Each supply lead of a gel tank ends in a socket that slides over a 4 mm plug whenever the lid goes on, and it must grip the plug's spring without adding one of its own. The plug has a 3.6 mm pin with a sprung cage 4.3 mm across when free, and standard plugs up to 19 mm long should fit; at the other end a stranded 0.75 mm² conductor is soldered in. A soft boot is moulded round the socket from 7 mm behind its mouth and must not slip under 6 N of plug friction, the housing's bore leaves 7.5 mm for its outside, the air is damp, and 8,000 are required annually.

Round, small and needed in thousands, this is a job for the lathe, in free-cutting brass with nickel plating against damp. The bore is reamed to 4.0 mm, which squeezes the 4.3 mm cage by 0.15 mm a side, and it is 19.5 mm deep for a 19 mm plug. A 0.5 mm chamfer leads the pin in.

The outside is 6 mm, leaving a 1 mm wall and room to float in the housing. Two grooves, 2 mm wide and 0.3 deep, lie under the boot and lock it against the plug's pull. The first leaves 0.7 mm of wall over the bore. A cup 1.5 mm wide and 4 deep in the tail takes the solder. Solid metal between cup and bore keeps solder out of the contact.

The part in CadQuery (millimetres):

```python
"""Socket."""

from math import radians, tan
import cadquery as cq

SOCKET_D, SOCKET_L, SOCKET_BORE, SOCKET_DEPTH, SOCKET_DRILL, CHAMFER = 6, 28, 4, 19.5, (3.8, 20.5), 0.5
KEY_D, KEY_W, KEY_FROM_MOUTH, KEY_FROM_TAIL, CUP_D, CUP_L = 5.4, 2, 13, 6, 1.5, 4


def drilled(d, depth):
    """The room that a twist drill leaves, down from z = 0."""
    return (
        cq.Workplane("XZ")
        .polyline([(0, 0), (0, -depth - d / 2 * tan(radians(31))), (d / 2, -depth), (d / 2, 0)])
        .close()
        .revolve(360, (0, 0, 0), (0, 1, 0))
    )


def keyed_bar(length, drill=None):
    """The outside of the socket, with two grooves that key it in its boot; with a drill, its drilled hole and solder cup too."""
    bar = cq.Workplane("XY").circle(SOCKET_D / 2).extrude(length)
    for z in (KEY_FROM_MOUTH, length - KEY_FROM_TAIL):
        groove = cq.Workplane("XY", origin=(0, 0, z)).circle(KEY_D / 2 + 1).circle(KEY_D / 2).extrude(KEY_W)
        bar = bar.cut(groove)
    if drill:
        bar = bar.cut(drilled(*drill).rotate((0, 0, 0), (1, 0, 0), 180))
        bar = bar.cut(drilled(CUP_D, CUP_L).translate((0, 0, length)))
    return bar


socket = (
    keyed_bar(SOCKET_L, SOCKET_DRILL)
    .cut(cq.Workplane("XY").circle(SOCKET_BORE / 2).extrude(SOCKET_DEPTH))
    .faces("<Z")
    .edges(cq.selectors.RadiusNthSelector(0))
    .chamfer(CHAMFER)
)

result = socket
```
